- Job: closes the top of a robotic mower's electronics tub against rain (IP44) and carries the keypad. 8,000 a year.
- Datum: ground under mid-axle; y aft, z up; mm.
- Tub rim: corners (±118, 90), (±118, −150), (±98, −280), (±55, −328). Foam gasket, squeezed from 3 to 2. Twelve screw bosses topped at z 145: (±35, 98), (±126, 62), (±126, −56), (±126, −136), (±113, −236), (±30, −336).
- Keypad board: top face z 195.1, screws (±38, −21), (±38, 35). Keys at x 0, ±24, y 22 and 46; lamps at x ±8, ±24, y 6. Film 84 × 62, centred at y 28, lies at z 205.
- Battery packs at (±39, −210) reach z 142 and are held down through 12 mm foam.
- Blade motor at (0, −115): its Ø84 flange must stop at z 183; its cable reaches z 192.
- M12 socket at (−90, −200), needing a 16.2 hole.
- Floating hood above: stay under z 206, under z 165 ahead of y −180, and under z 155 within 12 mm of its magnets at (±57, −270).

The contents set two heights. Over the packs a low deck at z 154 has its underside at 150.4, which squeezes the 12 mm foam by about 3.7 mm. Behind it a dome rises to z 205, over the motor cable and the keypad board.

Glass-filled polyamide, injection moulded, gives a stiff lid between screws that are up to 130 mm apart. The wall is 3.6 mm and the flange 3 mm, with an ear at each screw. The flange lands on the tub's bosses, so the gasket can't be crushed further.

The dome's sides lean 16° and the part opens downward, so it leaves a plain two-part mould. Two ribs at x ±38 reach down to z 183 and stop the motor's flange. Two cross ribs stiffen the roof above them, and three low ribs stand on the front deck. The keypad board is screwed from below to four short bosses under the roof.

The model, in CadQuery:

```python
"""Inner cover."""

import math
import cadquery as cq

WALL = 3
DRAFT = 1
CLEAR = 4.6
BOSS = 9
SMALL_PILOT = 2.3
SMALL_BOSS = 6.4
TUB_PLAN = [(118, 90), (118, -150), (98, -280), (55, -328)]
TUB_R = 15
TUB_TOP = 143
TUB_LIP = (5, 3)
COVER_SCREWS = [(35, 98), (126, 62), (126, -56), (126, -136), (113, -236), (30, -336)]
GASKET_SQUEEZED = 2
COVER_Z = TUB_TOP + GASKET_SQUEEZED
COVER_WALL, COVER_LOW, COVER_TOP = 3.6, 154, 205
DOME = dict(half=108, front=-178, rear=82, lean=16)
HOOD_SOCKET, SOCKET_HOLE = (-90, -200), 16.2  # for an M12 panel socket with an M16 thread
BOARD_T = 1.6
KEY_BOARD = dict(size=(90, 100), at=(0, 9, 193.5), holes=[(38, -30), (38, 26)])
KEYS = [(x, y) for y in (22, 46) for x in (-24, 0, 24)]
LAMPS = [(x, 6) for x in (-24, -8, 8, 24)]
KEY_HOLE = 16
BLADE_Y = -115
CUT_RANGE = (25, 60)
HOUSING_Z = (24, 118)
HOUSING_FLANGE = 84
FLANGE_T = 5
RIB_DRAFT = 0.55


def tan(angle):
    return math.tan(math.radians(angle))


def pegs(points, z, d, length, draft):
    """Round bosses or core pins, d across where they start at z; they narrow by their draft, or widen if that is negative.

    A negative length points down."""
    height = abs(length)
    cone = cq.Solid.makeCone(d / 2, d / 2 - height * tan(draft), height, cq.Vector(0, 0, 0), cq.Vector(0, 0, length))
    return cq.Workplane("XY", origin=(0, 0, z)).pushPoints(points).eachpoint(lambda loc: cone.moved(loc), True)


def rounded(points, radius, by=0):
    """The polygon with round corners, set in by so much."""
    wire = cq.Wire.makePolygon([cq.Vector(x, y, 0) for x, y in points], close=True)
    wire = wire.fillet2D(radius, wire.Vertices())
    return wire.offset2D(-by)[0] if by else wire


def rounded_box(x0, x1, y0, y1, radius, by=0):
    return rounded([(x0, y0), (x1, y0), (x1, y1), (x0, y1)], radius, by)


def tapered(wire, z0, z1, draft=DRAFT):
    """The plan at the height z0, drawn up to z1 as it narrows by its draft."""
    plan = wire.translate(cq.Vector(0, 0, z0))
    return cq.Workplane("XY", origin=(0, 0, z0)).add(plan).toPending().extrude(z1 - z0, taper=draft)


def mirrored(half):
    """The points of the left half, then those of the right."""
    return [*half, *((-p[0], *p[1:]) for p in half[::-1])]


def ribs(points, dx, dy, z0, z1):
    """Ribs centred on the points, dx by dy at z0 and smaller by their draft at z1."""
    return cq.Workplane("XY", origin=(0, 0, z0)).pushPoints(points).rect(dx, dy).extrude(z1 - z0, taper=RIB_DRAFT)


def tub_plan(by=0):
    return rounded(mirrored(TUB_PLAN)[::-1], TUB_R, by)


def rim():
    """The rim of the inner cover, with an ear for each screw."""
    screws = cq.Workplane("XY", origin=(0, 0, COVER_Z)).pushPoints(mirrored(COVER_SCREWS))
    ears = screws.circle(BOSS / 2 + 1).extrude(WALL)
    holes = (
        cq.Workplane("XY", origin=(0, 0, COVER_Z - 1))
        .pushPoints(mirrored(COVER_SCREWS))
        .circle(CLEAR / 2)
        .extrude(WALL + 2)
    )
    return tapered(tub_plan(-TUB_LIP[0]), COVER_Z, COVER_Z + WALL, 0).union(ears).cut(holes)


def board_screws(board):
    return [(x, y + board["at"][1]) for x, y in mirrored(board["holes"])]


def cover_form(w):
    """The inner cover's raised part as a solid, w under its skin."""
    low = tapered(tub_plan(w), COVER_Z, COVER_LOW - w, 10)
    dome = tapered(
        rounded_box(-DOME["half"], DOME["half"], DOME["front"], DOME["rear"], 34, w),
        COVER_Z + 1,
        COVER_TOP - w,
        DOME["lean"],
    )
    return low.faces(">Z").edges().fillet(4.2 - w).union(dome.faces(">Z").edges().fillet(8 - w))


roof, stop = COVER_TOP - COVER_WALL, CUT_RANGE[1] + HOUSING_Z[1] + FLANGE_T
board_top = KEY_BOARD["at"][2] + BOARD_T

cover = rim().union(cover_form(0)).cut(cover_form(COVER_WALL))
cover = cover.union(pegs(board_screws(KEY_BOARD), roof + 1, SMALL_BOSS, board_top - roof - 1, DRAFT))
cover = cover.cut(pegs(board_screws(KEY_BOARD), board_top, SMALL_PILOT, 8.5, 0.5))

# the motor housing stops against these two ribs at the highest cut
stop_x = HOUSING_FLANGE / 2 - 4
cover = cover.union(ribs([(-stop_x, BLADE_Y), (stop_x, BLADE_Y)], 2.8, 24, roof + 1, stop))
cover = cover.union(ribs([(0, BLADE_Y - 11), (0, BLADE_Y + 11)], 172, 2.4, roof + 1, roof - 7))
for x in (-42, 0, 42):
    y0, y1 = -315 + abs(x) / 2, DOME["front"] + 4
    cover = cover.union(ribs([(x, (y0 + y1) / 2)], 2.4, y1 - y0, COVER_LOW - 1, COVER_LOW + 5))

cover = (
    cover.cut(pegs(KEYS, COVER_TOP, KEY_HOLE, -COVER_WALL, DRAFT))
    .cut(pegs(LAMPS, COVER_TOP, 4, -COVER_WALL, DRAFT))
    .cut(pegs([HOOD_SOCKET], COVER_LOW - COVER_WALL, SOCKET_HOLE, COVER_WALL, -DRAFT))
)

result = cover
```
